A sewer crawler has a gear train along each flank. This part closes the train in and carries the outer end of three wheel axles.

Distances run outward from the crawler's middle plane, and forward from the rear axle.
- Hull flank: flat, at 44, from -37 to 246, and 33.5 above and below the axles.
- Five gears, 55.5 mm over the tips, 52.5 mm apart from 0, between 44.5 and 53.5.
- Axles, 17 mm, at 0, 105 and 210. Each has a 17 × 30 × 10 bearing at 58 to 68, and two 17 × 25 × 4 seals at 68.5 to 76.5.
- Fixed 10 mm pins at 52.5 and 157.5 end at 57 and locate the part.
- Turning hubs: bore 37.5 from 68 to at least 78. The middle wheel's inner face is at 61, with a 43 mm bore out to 68.
- Load: 800 N radial on a bearing; 1 bar either way.
- Sewage outside, grease inside. Weight helps the wheels grip.
- 240 a year, for left and right flanks.

The part must seal, hold bearings in line and add weight, so it is milled from brass and nickel-plated against sewage.

A 15 mm plate has a 10 mm deep pocket that follows the five gears with 0.75 mm to spare at the tips. That leaves a 5 mm outer wall, and the face at 59 clears the middle wheel. The O-ring groove runs round the same outline. Twelve M4 screws sit outside it, in the corners and in the valleys between gears, with their heads sunk.

Each axle has a stepped boss bored from inside in one line: 30 mm for the bearing, then 25 mm for the seals. The boss is 41 mm across up to 67 and 36 mm beyond, so the turning hub overlaps it with a 0.75 mm gap that keeps coarse grit from the seals; finer sand can still reach them. Two blind 10 mm holes fit the pins without opening a leak.

The shape is symmetrical above and below the axles, so one piece fits either flank.

The part in build123d (millimetres):

```python
"""Side cover. x runs forward from the rear axle, z outward from the middle plane; one piece serves both sides."""

from build123d import *

SIDES = (-1, 1)
RIGHT = (1, 0, 0)
UP = (0, 0, 1)
DOWN = (0, 0, -1)
CLEAR = {1.6: 1.8, 2: 2.4, 2.5: 2.9, 3: 3.4, 4: 4.5, 5: 5.5, 6: 6.6}  # ISO 273 medium
COUNTERBORE = {2: 4.5, 3: 6, 4: 7.5}
LEAD = 0.4  # lead-in of seats and shaft ends
SLIDING_FIT = 0.01
END_FLOAT = 0.15
GROOVES = {2: (2.7, 1.5), 1.5: (2.1, 1.15), 1: (1.3, 0.78)}  # O-ring cord: groove width and depth
MODULE = 1.5
TEETH = 35
MESH = MODULE * TEETH
AXLES_Y, IDLERS_Y = (0, 2 * MESH, 4 * MESH), (MESH, 3 * MESH)
AXLE_D = 17
WHEEL_BEARING = (17, 30, 10)
AXLE_SEAL = (17, 25, 4)
IDLER_BEARING = (10, 26, 8)
CASE_X = 54
OUTER_X = 58
SEALS_X = (68.5, 72.5)
IDLER_PIN_X = (37, 57)
BODY_X = 44
BODY_FRONT = 246
COVER_X, COVER_HALF, BOSS_D, BOSS_X, BOSS_NOSE_D, BOSS_NOSE_X = 59, 33.5, 41, 67, 36, 77.5
GEAR_ROOM, COVER_SEAL_R, COVER_SCREW_OFF = 28.5, 30.85, 27.5
COVER_SCREWS = [(y, s * COVER_SCREW_OFF) for y in (-COVER_SCREW_OFF, *((k + 0.5) * MESH for k in range(4)), 4 * MESH + COVER_SCREW_OFF) for s in SIDES]


def sliding_seat_of(bearing):
    """For an outer ring that stands still between shoulders, and comes out by hand."""
    return bearing[1] + SLIDING_FIT


def at(point, z, x=None):
    """A place with its z axis, and its x axis if that matters."""
    return Location(Plane(point, x_dir=x, z_dir=z))


def section(points):
    """Half section of a turned shape, from (diameter, z) corners."""
    with BuildSketch(Plane.XZ) as half:
        with BuildLine():
            Polyline([(d / 2, z) for d, z in points], close=True)
        make_face()
    return half.sketch


def turned(points):
    with BuildPart() as piece:
        revolve(section(points), Axis.Z)
    return piece.part


def holes(points, out, steps, lead=0):
    """Holes in a face that looks along out, from (diameter, depth) corners."""
    d = steps[0][0]
    mouth = [(d + 2 * lead, 0), (d, lead)] if lead else [(d, 0)]
    corners = [(0, 0), *mouth, *steps, *([(0, steps[-1][1])] if steps[-1][0] else [])]
    tool = turned([(d, -deep) for d, deep in corners])
    with Locations(*[at(p, out) for p in points]):
        add(tool, mode=Mode.SUBTRACT)


def drilled(points, out, d, deep, lead=0):
    holes(points, out, [(d, deep)], lead)


def counterbored(points, out, m, seat, deep):
    holes(points, out, [(COUNTERBORE[m], seat), (CLEAR[m], seat), (CLEAR[m], deep)])


def pad(plane, size, height, radius=0, centre=(0, 0), mode=Mode.ADD):
    """A rectangular boss or pocket with round corners."""
    with BuildSketch(plane) as outline:
        with Locations(centre):
            RectangleRounded(*size, radius) if radius else Rectangle(*size)
    extrude(outline.sketch, height, mode=mode)


def groove(place, line, cord):
    """O-ring groove in the face at place; line(grow) is its middle line, moved outward by grow."""
    width, depth = GROOVES[cord]
    with BuildPart() as tool:
        extrude(line(width / 2), depth, dir=DOWN)
        extrude(line(-width / 2), depth, dir=DOWN, mode=Mode.SUBTRACT)
    add(place * tool.part, mode=Mode.SUBTRACT)


def gear_case_line(radius, valley):
    with BuildSketch() as outline:
        with Locations(*[(k * MESH, 0) for k in range(5)]):
            Circle(radius)
        fillet([v for v in outline.vertices() if 5 < abs(v.Y) < radius - 1], valley)
    return outline.sketch


cover_seal_line = lambda grow: gear_case_line(COVER_SEAL_R + grow, 7 - grow)
COVER_SEAL_AT = at((0, 0, BODY_X), DOWN, RIGHT)

axles = [(y, 0) for y in AXLES_Y]
with BuildPart() as cover:
    pad(Plane.XY.offset(BODY_X), (2 * BODY_FRONT - AXLES_Y[2], 2 * COVER_HALF), COVER_X - BODY_X, 6, (AXLES_Y[1], 0))
    chamfer(cover.edges().group_by(Axis.Z)[-1], 2)
    with Locations(*axles):
        add(turned([(0, COVER_X), (BOSS_D, COVER_X), (BOSS_D, BOSS_X), (BOSS_NOSE_D, BOSS_X), (BOSS_NOSE_D, BOSS_NOSE_X), (0, BOSS_NOSE_X)]))
    extrude(Pos(0, 0, BODY_X) * gear_case_line(GEAR_ROOM, 4), CASE_X - BODY_X, dir=UP, mode=Mode.SUBTRACT)
    groove(COVER_SEAL_AT, cover_seal_line, 2)  # the ring is laid in grease, which holds it while the cover goes on
    seat, seals, d = OUTER_X + WHEEL_BEARING[2] + END_FLOAT - CASE_X, SEALS_X[1] + AXLE_SEAL[2] - CASE_X, AXLE_SEAL[1]
    steps = [(sliding_seat_of(WHEEL_BEARING), seat), (d + 2 * LEAD, seat), (d, seat + LEAD), (d, seals), (AXLE_D + 2, seals), (AXLE_D + 2, BOSS_NOSE_X - CASE_X)]
    holes([(*p, CASE_X) for p in axles], DOWN, steps, LEAD)
    drilled([(y, 0, CASE_X) for y in IDLERS_Y], DOWN, IDLER_BEARING[0], IDLER_PIN_X[1] + 0.3 - CASE_X, LEAD)
    counterbored([(*p, COVER_X) for p in COVER_SCREWS], UP, 4, 5, COVER_X - BODY_X)

result = cover.part
```
